Two rope wheels lie flat, side by side, on a steel bar at the elbow of a lifting arm, and a 5 mm rope runs between them. Design the piece that joins their axles on top.

- Axles: two M12 × 50 bolts, 102 mm apart, put in from above. Each passes 29 mm of bearings and spacers, then screws into the bar, which is 12 mm thick and should be filled with thread.
- Wheels: 100 mm across; their upper faces lie 2.5 mm below the spacers' ends.
- The rope bends round either wheel by up to 140° and pulls with 1.33 kN at most. The piece's share is 1.3 kN, along the line between the axles.
- A slack rope must not climb out upward between the wheels.
- Make 120 a year, for dusty indoor air.

On their own, the bolts would stand out from the bar like pegs. One wheel's pull, 2 × 1.33 × sin 70° = 2.5 kN at 14.5 mm, would bend an M12 thread core to nearly 390 MPa. A strap across the tops makes both bolts share it.

It is a flat S235 strip with round ends, laser-cut and blackened, 148 × 46 × 8 mm, with two 13 mm holes. At a hole, 1.3 kN over 33 × 8 mm is only 5 MPa. The bolts limit the thickness: 50 − 29 − 8 leaves 13 mm, enough to fill the bar's 12 mm of thread.

The strap lies 2.5 mm above the wheels, half the rope's thickness, so the rope can't slip out between them. Its 46 mm of width covers the throat where the wheels are closest.

CAD program (CadQuery, mm):

```python
"""Carrier strap. Ties the wheels' axles, and keeps the rope in."""

import cadquery as cq

SIDES = (-1, 1)
CLEAR = {3: 3.4, 4: 4.5, 5: 5.5, 6: 6.6, 8: 9, 12: 13, 16: 17.5, 20: 22}  # ISO 273 clearance holes
GUIDE_Y = 51
GUIDE_AXLES = [(0, side * GUIDE_Y) for side in SIDES]
CARRIER_W = 46
STRAP_T = 8

result = (
    cq.Workplane("XY")
    .slot2D(2 * GUIDE_Y + CARRIER_W, CARRIER_W, 90)
    .extrude(STRAP_T)
    .pushPoints(GUIDE_AXLES)
    .circle(CLEAR[12] / 2)
    .cutThruAll()
)
```
